This is the visible top of a toy quadcopter's body; from a datum on the floor under the craft's centre (x left, y aft, z up), it closes on a lower shell whose rim lies at z 12, rising to 17.8 at the nose, with half widths of 13.9 mm at y −41, 17.5 at −17, 18.6 at 26 and 15.2 at 48, between ends at y −45.3 and 51. Four 1.7 mm screws stand 3.6 mm out of a deck at z 20.7, at (±8, −32) and (±12.8, 31.5); arms 15 mm wide, with their tops at z 17.7, run in from (±54, ±42), swept 22° in front and 33° behind; a 15 mm lens neck leaves the nose at z 17.8, a battery needs an 18.5 mm wide opening in the tail up to z 19.3, and a camera pad topping out at (0, −36, 26) needs 0.75 mm of squeeze. Boards reach z 30 and their warm air must escape, the 94 g craft may fall 1 m on its back, our moulds need 0.9 mm walls, and we build 100,000 a year.

The canopy is large and visible, and every tenth of a millimetre of its skin costs flying mass. I mould it in black ABS with a fine matt texture of about 2 µm Ra, a 0.9 mm skin, the least the moulds fill, and sides that lean in 2° for release. The crown stands at z 34, clear of the boards.

Four bosses, 3.6 mm across at their ends, come down to the deck and take the screws. Their holes are cored right up to the skin, because solid bosses would leave sink marks too deep for the texture to hide. A rib 7 mm long ends at z 25.3 and presses the camera's pad. On a gloss, sinks would still show: where they meet the skin, the bosses' walls are 1.3 mm thick and the rib 1.2 mm, and a glossy 0.9 mm skin bears only about 0.5 mm. That is why the canopy is matt: the texture hides the shallow sinks that coring leaves, and it needs only about 1° of draft to release, where the sides have 2°.

Openings for the arms leave 0.15 mm of play. Six slots of 1.6 by 4.6 mm above the battery's opening let the warm air out at the tail. They need a slide in the mould, as does the overhanging face of the nose. A shallow scoop runs back from the nose, with a conical facet over the lens.

CAD program (build123d, mm):

```python
"""Canopy."""

import math
from bisect import bisect
from functools import cache
from itertools import accumulate
from build123d import *

ROTOR_X, ROTOR_Y = 54, 42
FRONT, REAR, LEFT, RIGHT = -1, 1, 1, -1
CORNERS = [(LEFT, FRONT), (RIGHT, FRONT), (RIGHT, REAR), (LEFT, REAR)]
SWEEP = {FRONT: 22, REAR: 33}
SHELL = 0.95
CANOPY_WALL = 0.9
CORNER_R, ROOT_R = 0.5, 0.25  # inside corners of the shells; the lesser on small ribs, screw seats and behind the canopy's visible skin
PLAY = 0.15  # between mouldings
NOSE, TAIL, END_DRAFT = -45.3, 51, 1.5
LENS_Z, LENS_TILT, SEAM_Z, BELLY = 17.8, 6, 12, 3
BODY = [
    (-46.6, 7.6, 10.2, 26.1, 2, 2, LENS_Z),
    (-44, 11.4, 8.6, 28.6, 2.9, 2, LENS_Z),
    (-41, 13.9, 7.8, 30, 3.6, 1.9, LENS_Z),
    (-36, 15.6, 6.3, 31.3, 3.6, 2.2, 16.5),
    (-28, 16.8, 4.2, 32.3, 3.3, 3, 13),
    (-17, 17.5, BELLY, 33.1, 3.2, 4.5, SEAM_Z),  # belly
    (5, 18.2, BELLY, 34, 3.1, 4.5, SEAM_Z),
    (26, 18.6, BELLY, 33.8, 2.8, 4.5, SEAM_Z),
    (42, 16.8, BELLY, 32.2, 2.6, 4.5, SEAM_Z),
    (48, 15.2, BELLY, 30.5, 2.6, 4.5, SEAM_Z),
    (51.3, 12.9, BELLY, 28, 2.8, 4.8, SEAM_Z),  # tail
]
CROWN = max(row[3] for row in BODY)
SCOOP = [(-48, 10.6, 27.2, 24.4), (-43, 10.3, 28.3, 26), (-36, 9.4, 29.7, 28.1), (-25, 7.8, 31, 30.1), (-12, 6, 31.9, 31.5), (-3, 4.4, 32.3, 32.1), (0.5, 3.2, 32.5, 32.4), (2.5, 1.8, 33, 32.95), (5.5, 0.8, 34.7, 34.68)]
SCOOP_BEVEL = 30
BROW_DROP, BROW_R, BROW_ANGLE, BROW_SPAN = 2.5, 10.8, 49, 46  # the conical facet over the lens, about an axis under the lens's
RIM_Z, SHOULDER_Z, ARM_TOP = 10, 15.3, 17.7
ARM_HALF = 4.1
ARM_TAPER = 0.083
SHOULDER_IN = 1.9
COVER_Z = 8
HOOD_NECK_R = 7.5
CAMERA_BASE = 8.5
DECK_Z = 19.4
SADDLE_T = 1.3
DECK_TOP = DECK_Z + SADDLE_T
SHELL_SCREWS = [(side * x, y) for x, y in ((8, -32), (12.8, 31.5)) for side in (LEFT, RIGHT)]
PILOT_D = 1.35
BOSS_D = 3.6
PAD, PAD_DEPTH, PAD_SQUEEZE = (7, 3, 3), 10.05, 0.25
TRAY_Z = 4.3
TRAY_HALF = 9
BAY_HALF = TRAY_HALF + 0.25
MOUTH_LEAD = 0.6
TAIL_VENT, TAIL_VENT_Z, TAIL_VENT_PITCH, TAIL_VENTS = (4.6, 1.6), 23, 3, 6
LENS_PLACE = Pos(0, NOSE, LENS_Z) * Rot(90 + LENS_TILT, 0, 0)
PAD_PLACE = LENS_PLACE * Pos(0, CAMERA_BASE / 2, -PAD_DEPTH) * Rot(-90, 0, 0)


def resampled(rows, count, span=4):
    """Rows at even steps, on curves that pass through the given ones without overshoot."""
    steps = [math.hypot(b[0] - a[0], max(abs(v - u) for u, v in zip(a[1:span], b[1:span]))) for a, b in zip(rows, rows[1:])]
    rates = [[(v - u) / h for u, v in zip(a, b)] for a, b, h in zip(rows, rows[1:], steps)]
    slopes = [rates[0], *([2 * p * q / (p + q) if p * q > 0 else 0 for p, q in zip(a, b)] for a, b in zip(rates, rates[1:])), rates[-1]]
    out = []
    for i in range(count):
        s, k = i * sum(steps) / (count - 1), 0
        while k < len(steps) - 1 and s > steps[k]:
            s, k = s - steps[k], k + 1
        t, h = s / steps[k], steps[k]
        out.append(tuple((1 + 2 * t) * (1 - t) ** 2 * a + t * (1 - t) ** 2 * h * p + t * t * (3 - 2 * t) * b + t * t * (t - 1) * h * q for a, b, p, q in zip(rows[k], rows[k + 1], slopes[k], slopes[k + 1])))
    return out


def arch(half, mid, high, power, draft):
    """Half of a full oval in the XY plane: 2 x half wide at the height mid, leaning in by draft."""
    lean = math.tan(math.radians(draft)) * abs(high)
    turns = [k * math.pi / 400 for k in range(401)]
    rise = [math.sin(t) ** (2 / power) if 0 < k < 400 else 0 for k, t in enumerate(turns)]
    fine = [Vector((half - lean * r) * math.copysign(abs(math.cos(t)) ** (2 / power), math.cos(t)), mid + high * r) for t, r in zip(turns, rise)]
    run = [0, *accumulate((b - a).length for a, b in zip(fine, fine[1:]))]
    spots = [(bisect(run, s := run[-1] * k / 12) - 1, s) for k in range(1, 12)]
    points = [fine[0], *(fine[i] + (fine[i + 1] - fine[i]) * ((s - run[i]) / (run[i + 1] - run[i])) for i, s in spots), fine[-1]]
    ways = [Vector(-lean, way * high).normalized() * (run[-1] / 12) for way in (1, -1)]
    return Edge.make_spline(points, ways, parameters=list(range(13)), scale=False)


def straight(*points):
    return [Edge.make_line(a, b) for a, b in zip(points, points[1:])]


def across_y(y):
    return Plane.XZ.offset(-y)


def across_x(x):
    return Plane.YZ.offset(x)


def arm_place(side, end, sweeps=SWEEP):
    """The frame of an arm: on the rotor's axis at floor level, x pointing inboard."""
    sweep = math.radians(sweeps[end])
    return Location((side * ROTOR_X, end * ROTOR_Y, 0), math.degrees(math.atan2(-end * math.sin(sweep), -side * math.cos(sweep))))


def arm_half(u):
    return ARM_HALF + ARM_TAPER * u


def body_rows(inset):
    rows = resampled(BODY, 36)
    near = [(rows[max(k - 1, 0)], rows[min(k + 1, len(rows) - 1)]) for k in range(len(rows))]
    thick = [[inset * math.hypot(1, (b[i] - a[i]) / (b[0] - a[0])) for i in (1, 2, 3)] for a, b in near]
    return [(y, half - t[0], low + t[1], high - t[2], *rest) for (y, half, low, high, *rest), t in zip(rows, thick)]


@cache
def body_half(up, inset=0.0, tail_wall=0.0):
    """The body above (1) or below (-1) its seam. With an inset it is the room inside, which reaches past the seam; the tail's wall may be thicker."""
    wires = []
    for y, half, low, high, full_above, full_below, seam in body_rows(inset):
        foot = seam - 0.4 * up * bool(inset)
        rise, power = (high - foot, full_above) if up > 0 else (low - foot, full_below)
        wires.append(across_y(y) * Wire([arch(half, foot, rise, power, 2), *straight((-half, foot), (half, foot))]))
    solid, lean = Solid.make_loft(wires), up * math.tan(math.radians(END_DRAFT))
    nose = -lean if inset and up > 0 else math.tan(math.radians(LENS_TILT))
    solid = solid.split(Plane((0, NOSE + inset, LENS_Z), z_dir=(0, 1, nose)))
    return solid.split(Plane((0, TAIL - max(inset, tail_wall), SEAM_Z), z_dir=(0, -1, -lean)))


@cache
def scoop(inset=0.0):
    """Cuts the scoop. Its creases are crisp outside; inside, the wall runs round them evenly."""
    wires, out = [], 5 / math.tan(math.radians(SCOOP_BEVEL))
    for y, half, middle, edge in resampled(SCOOP, 36):
        half, middle, edge = half + 0.3 * inset, middle - 1.05 * inset, edge - 1.05 * inset
        floor = Edge.make_three_point_arc((-half, edge), (0, middle), (half, edge))
        wires.append(across_y(y) * Wire([floor, *straight((half, edge), (half + out, edge + 5), (-half - out, edge + 5), (-half, edge))]))
    solid = Solid.make_loft(wires)
    creases = solid.edges().sort_by(SortBy.LENGTH)[-4:].sort_by(Axis.Z)[:2]
    return solid.fillet(inset, creases) if inset else solid


def brow(inset=0.0):
    """Cuts the facet over the lens."""
    depth, span, angle = 5 + 2 * inset, math.radians(BROW_SPAN + 6 * inset), math.radians(BROW_ANGLE)
    r, flare = BROW_R - inset / math.cos(angle), depth * math.tan(angle)
    ring = Pos(0, -BROW_DROP) * turned((r - math.tan(angle), 1), (r + flare, -depth), (r + flare, 1))
    wedge = Face(Wire.make_polygon([(0, 0), *[(s * 3 * BROW_R * math.sin(span), 3 * BROW_R * math.cos(span)) for s in (1, -1)]]))
    return LENS_PLACE * (ring & Solid.extrude(Pos(0, 0, 1) * wedge, (0, 0, -depth)))


def arm_section(u, inset=0.0, flare=0.0, foot=RIM_Z):
    half, top, shoulder = arm_half(u) + flare - inset, ARM_TOP - inset, SHOULDER_Z - 0.25 * inset
    side, flat = half - 0.25, half - SHOULDER_IN + 0.5 * inset
    bulge = ((side + flat) / 2 + 0.27, (shoulder + top) / 2 + 0.2)
    rounds = [Edge.make_three_point_arc((s * side, shoulder), (s * bulge[0], bulge[1]), (s * flat, top)) for s in (1, -1)]
    return across_x(u) * Wire([*straight((-side, shoulder), (-half, foot), (half, foot), (side, shoulder)), rounds[0], *straight((flat, top), (-flat, top)), rounds[1]])


def turned(*points):
    """A solid of revolution about z from its half section (r, z)."""
    return Solid.revolve(Plane.XZ * Face(Wire.make_polygon(points)), 360, Axis.Z)


def lofted_x(*sections):
    """A ruled solid along x through (x, right half of the section as (y, z))."""
    return Solid.make_loft([across_x(x) * Wire.make_polygon([*half, *[(-y, z) for y, z in half[::-1]]]) for x, half in sections], ruled=True)


def fin(x0, x1, y0, y1, root, tip, draft=0.6):
    """A rib with round ends, so that one fillet runs all round its root."""
    wide, long = sorted((abs(x1 - x0), abs(y1 - y0)))
    with BuildPart(mode=Mode.PRIVATE) as part:
        with BuildSketch(Plane(((x0 + x1) / 2, (y0 + y1) / 2, root), x_dir=(1, 0, 0), z_dir=(0, 0, tip - root))):
            SlotOverall(long, wide, rotation=0 if abs(x1 - x0) == long else 90)
        extrude(amount=abs(tip - root), taper=draft)
    return part.part.solid()


def post(at, d, root, tip, draft=0.7):
    """A round post, d across at its tip."""
    return Pos(*at) * turned((0, root), (d / 2 + abs(tip - root) * math.tan(math.radians(draft)), root), (d / 2, tip), (0, tip))


def arm_gates(up):
    """What the four arms (1), or their rims and light covers (-1), take out of a shell's wall."""
    if up > 0:
        gate = Solid.make_loft([arm_section(u, -PLAY, foot=RIM_Z - 0.5) for u in (30, 53)], ruled=True)
    else:
        gate = lofted_x(*[(u, [(arm_half(u) - 1.2, COVER_Z - 0.05), (arm_half(u) - 0.3, COVER_Z + 0.85), (arm_half(u) + PLAY, RIM_Z - 0.1), (arm_half(u) + PLAY + 0.55, ARM_TOP + 2)]) for u in (30, 53)])
    inboard = Solid.make_box(2 * BAY_HALF + 2, 100, 30, Plane((-BAY_HALF - 1, -50, 0)))
    return [(arm_place(*corner) * gate).cut(inboard) for corner in CORNERS]


def lens_hole():
    return Solid.make_cylinder(HOOD_NECK_R + 0.25, 6, Plane((0, NOSE + 2.5, LENS_Z), z_dir=(0, -1, 0)))


def tail_opening():
    """The battery's way in, widest at the seam, with a lead-in all round."""
    wires = []
    for y, flare in ((TAIL - 1.6, 0), (TAIL - MOUTH_LEAD - 0.1, 0), (TAIL + 0.4, MOUTH_LEAD + 0.2)):
        half = [(BAY_HALF - 0.02 + flare, TRAY_Z - flare), (BAY_HALF + 0.05 + flare, SEAM_Z), (BAY_HALF - 0.02 + flare, DECK_Z - 0.1 + flare)]
        wires.append(across_y(y) * Wire.make_polygon([*half, *[(-x, z) for x, z in half[::-1]]]))
    return Solid.make_loft(wires, ruled=True)


def tail_vents():
    """Air comes in at the belly, passes both boards and leaves here.."""
    with BuildPart() as vents:
        with BuildSketch(across_y(TAIL + 1)):
            with Locations((0, TAIL_VENT_Z)), GridLocations(TAIL_VENT_PITCH, 1, TAIL_VENTS, 1):
                SlotOverall(*TAIL_VENT, rotation=90)
        extrude(amount=SHELL + 1.6)
    return vents.part


@cache
def canopy_room(inset):
    return body_half(1, inset).cut(scoop(inset)).cut(brow(inset))


def rounded_room(room):
    """The room in a shell, rounded where the skin meets nose, tail and scoop.."""
    skin, mouth = room.faces().sort_by(SortBy.AREA, reverse=True)[:2]
    nose = room.faces().filter_by(GeomType.PLANE).sort_by(Axis.Y)[0]
    return room.solid().fillet(CORNER_R, [edge for edge in room.edges() if (edge in skin.edges() or edge in nose.edges()) and edge not in mouth.edges()])


@cache
def make_canopy():
    keep, press = canopy_room(CANOPY_WALL / 2), (PAD_PLACE * Pos(0, 0, PAD[2] * (1 - PAD_SQUEEZE))).position
    with BuildPart() as canopy:
        add(body_half(1))
        add(scoop(), mode=Mode.SUBTRACT)
        add(brow(), mode=Mode.SUBTRACT)
        add(rounded_room(body_half(1, CANOPY_WALL, SHELL).cut(scoop(CANOPY_WALL))).cut(brow(CANOPY_WALL)), mode=Mode.SUBTRACT)
        add([*arm_gates(1), lens_hole(), tail_opening(), tail_vents()], mode=Mode.SUBTRACT)
        # Screw bosses and the rib over the camera's pad
        for feature in (*[post(at, BOSS_D, CROWN, DECK_TOP) for at in SHELL_SCREWS], fin(-PAD[0] / 2, PAD[0] / 2, press.Y - 0.65, press.Y + 0.65, CROWN, press.Z)):
            add(feature & keep)
            fillet(canopy.edges(Select.NEW), ROOT_R)
        # Their pilots are cored right up to the skin, against sinks; the matt texture outside, 2 µm Ra, hides the shallow ones that are left
        add([post(at, PILOT_D - 0.23, DECK_TOP - 0.5, CROWN) & canopy_room(CANOPY_WALL) for at in SHELL_SCREWS], mode=Mode.SUBTRACT)
    return canopy.part


result = make_canopy()
```
